Insulating base of a 48 V busbar; 50,000 a year. Datum: panel face, centre of the stud row; x along the row.

- Panel: flat steel; M5 to 1/4 inch screws at x ±76.5.
- Carries a live bar, 118 x 21 x 6.5, underside at z 10.5.
- Hexagon bolt heads hang under the bar, flats facing along x: 16 across flats, 6.4 high at x ±48; 13 and 5.3 at x ±16. They must not turn at 13.6 and 11.3 N m, nor drop out.
- Two 3.5 mm thread-forming screws at (±32, -3.5) reach 7.5 below the bar and pull up to 410 N each.
- A cover stands at z 5.5: outside 132 x 33, inside 128 x 29. Each end wall has a gap 28.6 wide and 5.3 high.
- Live metal at least 2.5 from the panel.
- 40 °C air plus 50 K rise; V-0.

The bolt heads decide the material. With pressure rising linearly along each half flat, 13.6 N m gives about 50 MPa on the larger head and 11.3 N m gives 76 MPa on the smaller. ABS yields near 40, so I use PA6-GF30 V0, injection moulded.

The hexagon pockets have about 0.1 mm play at each flat and 0.2 mm under the head, so a loose bolt stays up. They are blind, with 1.9 mm of plastic below the larger heads. The screw holes are 3 mm across and 8.2 deep, in bosses that close 2 mm beneath them.

A plinth 127 x 28 locates the cover, which stands on a ledge at 5.5. Low webs pass through the gaps in its end walls to two ears with 19 mm counterbores for the panel screws.

The mould parts at the ledge and pulls straight. The underside is cored mostly to 2 to 2.5 mm walls and 1.6 mm ribs, to avoid thick sections. Some remain: the rim under the ledge is solid, about 4.5 mm wide and 3.5 high, and the ear floors are 3.5 mm thick, so sink marks or voids are likeliest there. The plinth's long sides beside the bar and the floors under the smaller heads are about 3 mm thick. Six feet, with the ears, rest on the panel.

CAD program (CadQuery, mm):

```python
"""Base."""

from math import acos, atan2, cos, hypot, pi, radians, sin, tan
import cadquery as cq

DRAFT, EDGE_R = 1, 0.5
PITCH = 32
STUD_X = {10: (-1.5 * PITCH, 1.5 * PITCH), 8: (-PITCH / 2, PITCH / 2)}
STUDS = [(x, d) for d in STUD_X for x in STUD_X[d]]
FLATS = {8: 13, 10: 16}
HEAD_H = {8: 5.3, 10: 6.4}
BAR_L = 118
BAR_W = 21
BAR_TOP = 17
BAR_T = 6.5  # 1.8 A a mm2 of brass at 250 A
BAR_Z = BAR_TOP - BAR_T
FIX_AT = [(x, -3.5) for x in (-PITCH, PITCH)]
PILOT_D = 3
PILOT_DEEP = 8.2
FOOT_D, FOOT_H, FOOT_X, FOOT_Y = 6.5, 2, 39.5, 12.8
LEDGE_L, LEDGE_W, LEDGE_Z, LEDGE_DRAFT = 124, 33, 5.5, 1.5
PLINTH_L, PLINTH_W, PLINTH_Z, PLINTH_R = 127, 28, 14.5, 2
RECESS_L, RECESS_W, RECESS_DEEP = 123, 23.5, 0.5
EAR_X, EAR_D, EAR_H, EAR_FLOOR, WEB_Z = 76.5, 23, 11.5, 3.5, 10.5
EAR_BORE, EAR_HOLE, RIM_R = 19, 6.6, 0.3  # ISO 273 medium for M6; takes M5 to 1/4 inch screws into the panel
BASE_WALL, POCKET_WALL, RIB, BOSS_D = 2, 2.5, 1.6, 7.5  # cored underside
CELLS_Z, END_CORE = BAR_Z - BASE_WALL, 1.2
FOOT_CORE, FOOT_CORE_H, FOOT_CORE_Y = 2.2, 7.5, 11.6
SEAT_PLAY, POCKET_PLAY, HEAD_PLAY = 0.3, 0.15, 0.2  # round the bar, round the bolt heads and under them
COVER_L = 132
COVER_W = 33
EARS = [(-EAR_X, 0), (EAR_X, 0)]
FEET = [(x, y) for x in (-FOOT_X, 0, FOOT_X) for y in (-FOOT_Y, FOOT_Y)]


def ear_to_ear(length, width, z=0):
    """A rectangle whose corners run on along tangents round both ears."""
    cx, cy = length / 2, width / 2
    turn = atan2(cy, cx - EAR_X) - acos(EAR_D / 2 / hypot(cx - EAR_X, cy))
    tx, ty = EAR_X + EAR_D / 2 * cos(turn), EAR_D / 2 * sin(turn)
    end = EAR_X + EAR_D / 2
    return (
        cq.Workplane(origin=(0, 0, z))
        .moveTo(-cx, cy)
        .lineTo(-tx, ty)
        .threePointArc((-end, 0), (-tx, -ty))
        .lineTo(-cx, -cy)
        .lineTo(cx, -cy)
        .lineTo(tx, -ty)
        .threePointArc((end, 0), (tx, ty))
        .lineTo(cx, cy)
        .close()
    )


def hexagon(x, inner_r):
    """The corners of a hexagon at x, with flats towards both ends of the bar."""
    r = inner_r / cos(pi / 6)
    turns = [pi / 6 + i * pi / 3 for i in range(6)]
    points = [(x + r * cos(a), r * sin(a)) for a in turns]
    return points + points[:1]


def peg(places, d, root, tip, angle=DRAFT):
    """Drafted pins or holes, d across at the height of their root."""
    height = abs(tip - root)
    pin = cq.Solid.makeCone(
        d / 2,
        d / 2 - height * tan(radians(angle)),
        height,
        cq.Vector(0, 0, root),
        cq.Vector(0, 0, 1 if tip > root else -1),
    )
    return cq.Workplane(obj=cq.Compound.makeCompound([pin.translate(cq.Vector(x, y, 0)) for x, y in places]))


def drafted(cell):
    """A straight cell with rounded corners, narrowed upwards from its mouth."""
    rims = []
    for rise in (0, CELLS_Z - FOOT_H):
        inset = rise * tan(radians(DRAFT))
        edges = []
        for side in cq.Workplane(obj=cell).faces("not |Z").vals():
            edge = cq.Workplane(obj=side).edges("<Z").val()
            start, middle, end = [
                p - side.normalAt(p).normalized() * inset + cq.Vector(0, 0, rise)
                for p in edge.positions([0, 0.5, 1])
            ]
            if edge.geomType() == "CIRCLE":
                edges.append(cq.Edge.makeThreePointArc(start, middle, end))
            else:
                edges.append(cq.Edge.makeLine(start, end))
        rims.append(cq.Wire.assembleEdges(edges))
    return cq.Solid.makeLoft(rims, True)


def base_cells():
    """The hollows between the walls, ribs and bosses of the underside"""
    outline = ear_to_ear(PLINTH_L - 2 * PLINTH_R, PLINTH_W).offset2D(-BASE_WALL).val()
    plan = cq.Sketch().face(outline).rect(2 * EAR_X, RIB, mode="s")
    for x, d in STUDS:
        plan = plan.polygon(hexagon(x, FLATS[d] / 2 + POCKET_PLAY + POCKET_WALL), mode="s")
    plan = plan.push([(x, 0) for x in STUD_X[8]]).rect(BASE_WALL, PLINTH_W, mode="s").reset()
    for places, d in ((EARS, EAR_D), (FIX_AT, BOSS_D), (FEET, FOOT_D)):
        plan = plan.push(places).circle(d / 2, mode="s").reset()
    plan = plan.clean().vertices().fillet(EDGE_R).reset()
    cells = cq.Workplane(origin=(0, 0, FOOT_H)).placeSketch(plan).extrude(CELLS_Z - FOOT_H)
    cells = cells.newObject([drafted(cell) for cell in cells.solids().vals()])

    # slots up into the ends of the plinth, and a pin hole in each foot
    slots = (
        cq.Workplane(origin=(0, 0, CELLS_Z))
        .rarray((BAR_L + PLINTH_L) / 2 + SEAT_PLAY, PLINTH_W / 2 - RIB, 2, 2)
        .slot2D(BAR_W / 2, END_CORE, 90)
        .extrude(PLINTH_Z - RECESS_DEEP - BAR_Z, taper=DRAFT)
    )
    pins = peg([(x, y) for x in (-FOOT_X, 0, FOOT_X) for y in (-FOOT_CORE_Y, FOOT_CORE_Y)], FOOT_CORE, 0, FOOT_CORE_H)
    return cells, slots, pins


# ledge, on which the cover stands
base = ear_to_ear(LEDGE_L, LEDGE_W, LEDGE_Z).extrude(FOOT_H - LEDGE_Z, taper=LEDGE_DRAFT)
base = base.union(peg(EARS, EAR_D, LEDGE_Z, 0, angle=LEDGE_DRAFT))

# webs
base = base.union(ear_to_ear(PLINTH_L - 2 * PLINTH_R, PLINTH_W, LEDGE_Z).extrude(WEB_Z - LEDGE_Z, taper=DRAFT))

# ears, flattened beside the cover
beside = cq.Workplane(origin=(0, 0, LEDGE_Z)).rect(COVER_L, COVER_W).extrude(EAR_H - LEDGE_Z, taper=-DRAFT)
base = base.union(peg(EARS, EAR_D, LEDGE_Z, EAR_H).cut(beside))

# plinth
plinth = cq.Sketch().rect(PLINTH_L, PLINTH_W).vertices().fillet(PLINTH_R).reset()
base = base.union(
    cq.Workplane(origin=(0, 0, LEDGE_Z)).placeSketch(plinth).extrude(PLINTH_Z - LEDGE_Z, taper=DRAFT)
)
base = base.faces(">Z").edges().fillet(EDGE_R)

# the bosses close under the screws' tips
base = base.union(peg(FIX_AT, BOSS_D - 2 * EDGE_R, FOOT_H, BAR_Z - PILOT_DEEP - BASE_WALL))
base = base.union(peg(FEET, FOOT_D, FOOT_H, 0))
for hollow in base_cells():
    base = base.cut(hollow)

base = base.cut(peg(EARS, EAR_BORE, EAR_H, EAR_FLOOR))
base = (
    base.edges()
    .filter(lambda e: e.geomType() == "CIRCLE" and abs(e.Center().z - EAR_FLOOR) < 0.01)
    .fillet(EDGE_R)
)
base = base.cut(peg(EARS, EAR_HOLE, 0, EAR_FLOOR))
base = (
    base.edges()
    .filter(lambda e: e.BoundingBox().zmin > EAR_H - RIM_R and e.BoundingBox().zmax < EAR_H + RIM_R)
    .fillet(RIM_R)
)

# shallow panel round the bar
base = base.cut(cq.Workplane(origin=(0, 0, PLINTH_Z)).rect(RECESS_L, RECESS_W).extrude(-RECESS_DEEP))
base = base.cut(
    cq.Workplane(origin=(0, 0, BAR_Z))
    .rect(BAR_L + 2 * SEAT_PLAY, BAR_W + 2 * SEAT_PLAY)
    .extrude(PLINTH_Z - BAR_Z, taper=-DRAFT)
)
for x, d in STUDS:  # blind pockets that key the bolt heads
    base = base.cut(
        cq.Workplane(origin=(0, 0, BAR_Z))
        .polyline(hexagon(x, FLATS[d] / 2 + POCKET_PLAY))
        .close()
        .extrude(-HEAD_H[d] - HEAD_PLAY, taper=DRAFT / 2)
    )
base = base.cut(peg(FIX_AT, PILOT_D, BAR_Z, BAR_Z - PILOT_DEEP))

result = base
```
